A flush hatch closes the opening in a vehicle's load deck. Design the frame under the deck that it lies on. Positions are from the hatch's centre, lengthwise first.
- Hatch: 360 × 332 mm, 2 mm thick like the deck, corners of 25 mm radius. The opening is 1 mm larger all round.
- Eight M5 screws from above: (±166, ±152), (0, ±155) and (±169, 0) mm.
- An electrical box of 304 × 276 mm, with a 5 mm square notch at each corner, must lift out through it.
- Two 3 mm bars on edge support it from below, along the sides at ±181 mm; payload rails begin at ±204 mm.
- A foot in the middle of the hatch: 800 N.
- The deck's top must have no step at the hatch, and no screw heads there but the hatch's own.
- 100 a year.

The ledge has to reach both ways: under the deck to be joined, and under the hatch to bear it. It is a flat ring of 396 × 368 mm outside and 316 × 288 mm inside. That laps the deck by 17 mm and the hatch by 22 mm, and lets the electrical box out with 6 mm to spare on each side. At the ring's inner corners, of 25 mm radius, only 1.4 mm is left, and that thanks to the box's notches: a square corner would strike.

Since hatch and deck are equally thick and lie on the same face, their tops come level by themselves.

The outer edge reaches 184 mm from the middle, so it rests on the bars at 181. Half of the 800 N along a 360 mm side, at the ring's inner edge 37 mm from the bar, bends the ring with about 27 MPa at 3 mm thickness.

Eight 6.4 mm holes take clinch nuts, since no hand gets under the deck. 5052 aluminium, like the deck, can be spot welded to it, which spares the deck another row of screw heads, and both are coated together.

The part in FreeCAD (millimetres):

```python
"""Hatch ledge."""

import FreeCAD as App
import Part
from FreeCAD import Vector

SIDES = (-1, 1)  # left, right
CLINCH_HOLE = 6.4
HATCH_L = 360
HATCH_W = 332
HATCH_R = 25
HATCH_SCREWS = [(i * 166, j * 152) for i in (-1, 1) for j in SIDES] + [(0, j * 155) for j in SIDES] + [(i * 169, 0) for i in (-1, 1)]
LEDGE_W, LEDGE_T = 22, 3


def rounded_plate(length, width, radius):
    plate = Part.makeBox(length, width, LEDGE_T, Vector(-length / 2, -width / 2, 0))
    corners = [e for e in plate.Edges if e.BoundBox.ZLength > LEDGE_T / 2]
    return plate.makeFillet(radius, corners)


ledge = rounded_plate(HATCH_L + 2 * 18, HATCH_W + 2 * 18, HATCH_R + 18)
ledge = ledge.cut(rounded_plate(HATCH_L - 2 * LEDGE_W, HATCH_W - 2 * LEDGE_W, HATCH_R))
for x, y in HATCH_SCREWS:
    ledge = ledge.cut(Part.makeCylinder(CLINCH_HOLE / 2, LEDGE_T, Vector(x, y, 0)))

result = ledge
Part.show(result)
```
